Four wheel drivers need an upright carrier inside the robot's hull. Each is 118 wide, 76 high and 34 mm deep, weighs 0.28 kg, has M4 fixings 106 mm apart at half height, and has its sockets on top.

Datum: hull floor, centre line, and the carrier's rear face. Gear motors stand 9 mm behind that face. The battery, when drawn out, passes 41 mm ahead of it, so nothing may reach further forward than 40. Cable lanes begin 139 mm each side, and the deck is 317 mm up. The floor has screw holes at x ±75 and ±108, 20 mm ahead of the rear face, for M5 screws from below.

The drivers face forward. Bus leads of 3 mm must get from the lower pair to the back of the carrier. The drivers must be reachable from the battery's side once the battery is out. Dry, dusty air; 200 a year.

Four light boxes in a 40 mm slot suit a single upright sheet with a foot. I take 3 mm 5052, laser cut with one bend: 250 mm wide, which stays inside the cable lanes, and 230 mm high.

The drivers sit two by two, with their middles at x ±63 and at heights of 60 and 185 mm. Sheet and driver together reach 3 + 34 = 37 mm forward. The foot points the same way and is 34 mm long, so it adds nothing to the depth, and behind the sheet only the clinch nuts stand out, by 2 mm.

Between the rows there is a gap of 49 mm. A window of 140 x 28 mm with round corners sits there and passes the bus leads.

All fixings are clinch nuts in drilled holes, eight M4 and four M5, because nobody can hold a loose nut behind the sheet.

CAD program (CadQuery, mm):

```python
"""Driver tray."""

import cadquery as cq

SIDES = (1, -1)  # left, right
CLINCH_HOLE = {4: 5.4, 5: 6.4, 6: 8.7}
SHEET = 3
TRAY_W, TRAY_FOOT, TRAY_SCREWS, TRAY_SCREW_Y = 250, 34, (-108, -75, 75, 108), 20
DRIVER_TRAY_H = 230
DRIVER_WINDOW, DRIVER_WINDOW_Z = (140, 28, 10), 127  # for the lower drivers' bus
DRIVER, DRIVERS_AT = (118, 76, 34), [(s * 63, z) for z in (60, 185) for s in SIDES]
EAR = 12


def ears_of(size, at):
    """The fixing holes of a bought box, on its tray."""
    return [(at[0] + s * (size[0] - EAR) / 2, at[1]) for s in SIDES]


def tray(height):
    """An upright tray whose foot and boxes lie toward -y."""
    bend = 2 * SHEET  # outer radius
    return (
        cq.Workplane("YZ")
        .moveTo(0, height)
        .lineTo(0, bend)
        .tangentArcPoint((-bend, 0), relative=False)
        .lineTo(-TRAY_FOOT, 0)
        .lineTo(-TRAY_FOOT, SHEET)
        .lineTo(-bend, SHEET)
        .tangentArcPoint((-SHEET, bend), relative=False)
        .lineTo(-SHEET, height)
        .close()
        .extrude(TRAY_W / 2, both=True)
    )


foot_holes = (
    cq.Workplane("XY")
    .pushPoints([(x, -TRAY_SCREW_Y) for x in TRAY_SCREWS])
    .circle(CLINCH_HOLE[5] / 2)
    .extrude(SHEET)
)

driver_holes = (
    cq.Workplane("XZ")
    .pushPoints([p for at in DRIVERS_AT for p in ears_of(DRIVER, at)])
    .circle(CLINCH_HOLE[4] / 2)
    .extrude(SHEET)
)

width, height, corner = DRIVER_WINDOW
window = (
    cq.Workplane("XZ", origin=(0, 0, DRIVER_WINDOW_Z))
    .rect(width, height)
    .extrude(SHEET)
    .edges("|Y")
    .fillet(corner)
)

result = tray(DRIVER_TRAY_H).cut(foot_holes).cut(driver_holes).cut(window)
```
